Small scanning motors steer the laser beams of a weeding robot, and their metal barrels must be electrically insulated from the machine. Each barrel is 30.48 mm in diameter. It is held in a split aluminium clamp with a 34 mm bore, 16 mm thick, which stands on the face of an aluminium block. In line with the clamp, the block has a 32 mm hole. This part fills the space between barrel and clamp. It must pass on the clamp's grip without letting the motor creep or tilt, against a peak reaction torque of 0.3 Nm. The motor's rear body, 38 mm across, begins at least 44 mm from the block's face. The surroundings are dry and clean, and 120 are wanted a year.

Insulation alone would allow a soft plastic, but the clamp presses on this part for years and the beam's aim depends on it. Phenolic laminate insulates, creeps little and turns cleanly from bar.

The bore is 30.52 mm, 0.04 over the barrel, which leaves room for a film of adhesive. The outside is 33.96 mm, so it slides into the open clamp and needs little closing. The wall between is 1.7 mm.

The plain part is 16.5 mm long and so fills the clamp's whole thickness, which holds the motor square. A collar of 38 mm diameter and 2.5 mm thickness follows. It stays 0.5 mm off the clamp, because the plain end meets the block's face first. At 33.96 mm that end cannot enter the block's 32 mm hole, so the sleeve cannot slip through toward the mirror. The collar lengthens the path over the surface from barrel to clamp. The total length of 19 mm ends well before the motor's rear body. Small chamfers ease both fits.

The part in build123d (millimetres):

```python
"""Galvo sleeve. Insulates the galvanometer's barrel from the machine."""

from build123d import *

def grid(xs, ys):
    return [(x, y) for x in xs for y in ys]


def both(size):
    return (-size, size)


GALVO_D = 30.48
CLAMP_T = 16
SLEEVE_D = 34


def outline(*points):
    """A face inside these corners, whichever way round they are given."""
    area = sum(a[0] * b[1] - b[0] * a[1] for a, b in zip(points, points[1:] + points[:1]))
    with BuildSketch() as face:
        Polygon(*(points if area > 0 else points[::-1]), align=None)
    return face.sketch


def turned(points, edge=0, plane=Plane.XZ, mode=Mode.ADD):
    """Revolves a section of (diameter, z) corners about Z; square outside corners get a chamfer."""
    with BuildSketch() as section:
        add(outline(*[(d / 2, z) for d, z in points]))
        face = section.face()
        filled = lambda v: sum(face.is_inside((v.X + u, v.Y + w)) for u, w in grid(both(0.02), both(0.03)))
        square = [b for a, b, c in zip(points[-1:] + points, points, points[1:] + points[:1])
                  if b[0] and (a[0] == b[0] and b[1] == c[1] or a[1] == b[1] and b[0] == c[0])]
        if edge:
            corners = [section.vertices().sort_by_distance((d / 2, z, 0))[0] for d, z in square]
            chamfer([v for v in corners if filled(v) == 1], edge)
    revolve(plane * section.sketch, Axis(plane.origin, plane.y_dir), mode=mode)


def steps(z, *lands):
    """Corners of a stepped shaft or bore that starts at z; each land is (diameter, the z at which it ends)."""
    starts = [z, *(end for _, end in lands)]
    return [corner for start, (d, end) in zip(starts, lands) for corner in ((d, start), (d, end))]


with BuildPart() as sleeve:
    turned(steps(0, (SLEEVE_D - 0.04, CLAMP_T + 0.5), (38, CLAMP_T + 3)) + [(GALVO_D + 0.04, z) for z in (CLAMP_T + 3, 0)], 0.4)

result = sleeve.part
```
